The fixed counter-plate of a 92 mm holding brake backs a friction ring of 53 to 70 mm diameter against 558 N of spring force and takes 6 N m from it. It rests on three 13.2 mm long spacers on PCD 80 at 72, 192 and 312°, held by M4 x 25 screws whose threads begin at the spacers' far ends. A disc hub of 52 mm turns inside it, and at 0, 120 and 240° on the same circle, M5 screws with 8.5 mm heads must pass it after the brake is built. Need: 2,000 a year.

A flat plate with holes and notches wants little more than laser cutting. Mild steel S235 gives the lining a steel partner, and both sides are ground flat so that the friction ring bears all round.

The plate is 4.5 mm thick. With the 13.2 mm spacers, that leaves 25 - 17.7 = 7.3 mm of each M4 screw in its thread.

The 54 mm hole clears the turning hub by 1 mm all round and takes away only 0.5 mm of the friction ring's width at its inner edge. Three 4.5 mm holes pass the M4 screws.

Three notches, 10 mm wide and open to the rim, let the M5 screws and their key through with 0.75 mm round the heads. They end at a radius of 35 mm, the friction ring's outer edge, so its face stays whole.

The model, in CadQuery:

```python
"""Pressure plate."""

import cadquery as cq

BRAKE_D = 92
BRAKE_PCD = 80
PRESSURE_T = 4.5
PRESSURE_ID = 54
HEAD_NOTCH = 10
MOUNT_ANGLES = [120 * k for k in range(3)]
SPACER_ANGLES = [a + 72 for a in MOUNT_ANGLES]
CLEARANCE = {3: 3.4, 4: 4.5, 5: 5.5}


def brake_plate(bore, thickness, holes):
    """The plate, notched for the heads of the M5 screws."""
    notches = (
        cq.Workplane("XY")
        .polarArray(
            BRAKE_PCD / 2 + HEAD_NOTCH / 2, MOUNT_ANGLES[0], 360, len(MOUNT_ANGLES)
        )
        .slot2D(2 * HEAD_NOTCH, HEAD_NOTCH)
        .extrude(thickness)
    )
    return (
        cq.Workplane("XY")
        .circle(BRAKE_D / 2)
        .circle(bore / 2)
        .polarArray(BRAKE_PCD / 2, SPACER_ANGLES[0], 360, len(SPACER_ANGLES))
        .circle(holes / 2)
        .extrude(thickness)
        .cut(notches)
    )


plate = brake_plate(PRESSURE_ID, PRESSURE_T, CLEARANCE[4])

result = plate
```
